The turning top of a hollow gearbox carries customers' fixtures on six M5 screws and two 5 mm dowels on a 104 mm circle, at a face 42 mm above the mounting plane. It rides on the outer ring of a bearing, 100 mm outside, from 19 to 32 mm, which may be supported down to 92 mm diameter and is clamped from below by an M102 × 1 nut. A fixed 91.6 mm nut stands inside it up to 37 mm. A gear ring with a 108 mm bore sits from 9.5 to 19.5 mm, clocked by a 3 × 8 mm pin on a 112.6 mm circle. The pinion beside it stands up to 20 mm and reaches in to 59.8 mm from the table's axis. The base surrounds it with a curb, 123 mm inside, 126 mm outside, 24.5 mm high, and grease must stay in. Loads are 40 N m of torque, 4,000 N sideways, 2,000 N down on the face and a tilting moment of 32 N m; run-out may be 0.03 mm. Yearly need: 800.

Run-out decides how this piece is made: the seats of bearing and gear, their shoulders and the fixture face are ground in line. It is turned from C45 tube and nickel plated.

The bearing's seat is 99.985 mm, tight because this ring turns under load. The skirt below is 108.04 mm, so the gear ring shrinks on by 0.04 mm, and 3 mm of steel remains between skirt and nut thread. The pin stands in a reamed hole 4 mm deep in the gear's shoulder.

A 122.6 mm flange runs 0.2 mm inside the curb, with a groove that holds grease. Above it a 126 mm brim covers the curb at 0.4 mm, which leaves room for the bearing's width tolerance and for tilt.

The top is a ring from 92 to 114 mm, wide enough for the M5 threads. They are only 6 mm deep, because their drilled holes end just above the bearing's shoulder.

The part in build123d (millimetres):

```python
"""Table. The seats of bearing and gear, their shoulders, the face and the fixture's recess are ground in line, so that the table runs true."""

import math
from build123d import *

HEIGHT = 81
Z_MOTOR = -39
Z_TABLE = Z_MOTOR + HEIGHT
EDGE = 0.3  # broken edges
LEAD = 0.5  # lead-in chamfers
RELIEF_W, RELIEF = 0.8, 0.2  # grooves at ground shoulders
GAP = 0.2  # running gaps that keep grease in and dust out
THREADS = {2.5: (0.45, 2.05), 3: (0.5, 2.5), 4: (0.7, 3.3), 5: (0.8, 4.2)}  # size: pitch, tap drill
RUN_OUT_W = 1.5
DRILL_POINT = 118
REAM_STOCK, REAM_ROOM = 0.2, 1  # left by the drill, across and under the reamer
DOWEL_D = 5
CAVITY_D = 123
CURB_D = 126
Z_CURB = 24.5
CROSS_OD = 100
CROSS_W = 13
CROSS_OUTER_SHOULDER = 92
TABLE_FIT = 0.015  # off the table's bore; with table and bearing paired by size, it turns the C1 clearance into 0 to 0.005 of preload
Z_CROSS = 19
Z_CROSS_END = Z_CROSS + CROSS_W
TABLE_D = 114
TABLE_PCD, TABLE_HOLES, TABLE_THREAD, TABLE_THREAD_DEPTH = 104, 6, 5, 6
TABLE_DOWEL_START, TABLE_DOWEL_DEPTH = 90, 6
GUARD_D, Z_GUARD = CAVITY_D - 2 * GAP, 20.5  # flange that runs inside the curb
GROOVE_W, GROOVE_DEPTH, Z_GROOVE = 1.3, 1.5, 22  # its grease groove
BRIM_GAP = 0.4  # over the curb: room for the bearing's width tolerance and the table's tilt under load
Z_BRIM, Z_BRIM_END = Z_CURB + BRIM_GAP, 26  # brim that reaches over the curb
SKIRT_D, SHRINK, STOP_D = 108, 0.04, 118  # the gear's seat, its interference and its shoulder
PIN_D = 3
PIN_DEPTH = 4
PIN_PCD = 112.6
OUTER_NUT_D = 102
Z_TABLE_THREAD = Z_CROSS - RUN_OUT_W
Z_GEAR, GEAR_W = 9.5, 10
Z_GEAR_END = Z_GEAR + GEAR_W


def turned(points, corners=()):
    """A half section through points (radius, z), with chamfers (radius, z, size) at corners."""
    with BuildSketch(Plane.XZ) as section:
        with BuildLine():
            Polyline(*points, close=True)
        make_face()
        for r, z, size in corners:
            chamfer(section.vertices().sort_by_distance((r, z, 0))[0], size)
    return section.sketch


def point_length(d):
    return d / 2 / math.tan(math.radians(DRILL_POINT / 2))


def drill_depth(size, thread_depth):
    """Full depth of the tap drill under a blind thread."""
    return thread_depth + 3 * THREADS[size][0]


def blind_hole(d, depth, drill, drilled, flat=False, mouth=EDGE):
    """A tapped or reamed hole down from z = 0: chamfered mouth, d to depth, and the drilled hole under it."""
    tip = drilled + (0 if flat else point_length(drill))
    with BuildPart() as hole:
        revolve(turned([(0, 0), (d / 2 + mouth, 0), (d / 2, -mouth), (d / 2, -depth), (drill / 2, -depth), (drill / 2, -drilled), (0, -tip)]), Axis.Z)
    return hole.part


def tapped_hole(size, depth):
    return blind_hole(size, depth, THREADS[size][1], drill_depth(size, depth))


def reamed_hole(d, depth, drill):
    return blind_hole(d, depth, drill, depth + REAM_ROOM)


def up(z):
    """A face at z that looks along +Z."""
    return Plane.XY.offset(z)


def down(z):
    """A face at z that looks along -Z; its y is the piece's -Y."""
    return Plane((0, 0, z), x_dir=(1, 0, 0), z_dir=(0, 0, -1))


thread, seat, recess, skirt = OUTER_NUT_D / 2, (CROSS_OD - TABLE_FIT) / 2, CROSS_OUTER_SHOULDER / 2, (SKIRT_D + SHRINK) / 2
stop, guard, brim, rim = STOP_D / 2, GUARD_D / 2, CURB_D / 2, TABLE_D / 2
neck, relieved, groove, run_out = SKIRT_D / 2 - RELIEF, CROSS_OD / 2 + RELIEF, guard - GROOVE_DEPTH, thread + RELIEF
outside = [(skirt, Z_GEAR), (skirt, Z_GEAR_END - RELIEF_W), (neck, Z_GEAR_END - RELIEF_W), (neck, Z_GEAR_END), (stop, Z_GEAR_END), (stop, Z_GUARD), (guard, Z_GUARD),
           (guard, Z_GROOVE), (groove, Z_GROOVE), (groove, Z_GROOVE + GROOVE_W), (guard, Z_GROOVE + GROOVE_W), (guard, Z_BRIM), (brim, Z_BRIM), (brim, Z_BRIM_END), (rim, Z_BRIM_END), (rim, Z_TABLE)]
inside = [(recess, Z_TABLE), (recess, Z_CROSS_END), (relieved, Z_CROSS_END), (relieved, Z_CROSS_END - RELIEF_W), (seat, Z_CROSS_END - RELIEF_W), (seat, Z_CROSS),
          (run_out, Z_CROSS), (run_out, Z_TABLE_THREAD), (thread, Z_TABLE_THREAD), (thread, Z_GEAR)]
with BuildPart() as table:
    revolve(turned([*outside, *inside], [(skirt, Z_GEAR, LEAD), (guard, Z_GUARD, EDGE), (brim, Z_BRIM_END, EDGE), (rim, Z_TABLE, LEAD), (recess, Z_TABLE, LEAD), (seat, Z_CROSS, EDGE)]), Axis.Z)

    # Threads and dowel holes for the fixture
    with Locations(up(Z_TABLE)):
        with PolarLocations(TABLE_PCD / 2, TABLE_HOLES):
            add(tapped_hole(TABLE_THREAD, TABLE_THREAD_DEPTH), mode=Mode.SUBTRACT)
        with PolarLocations(TABLE_PCD / 2, 2, TABLE_DOWEL_START):
            add(reamed_hole(DOWEL_D, TABLE_DOWEL_DEPTH, DOWEL_D - REAM_STOCK), mode=Mode.SUBTRACT)

    # Pin hole for the ring gear
    with Locations(Location(down(Z_GEAR_END)) * Pos(PIN_PCD / 2, 0)):
        add(reamed_hole(PIN_D, PIN_DEPTH, PIN_D - REAM_STOCK), mode=Mode.SUBTRACT)

result = table.part
```
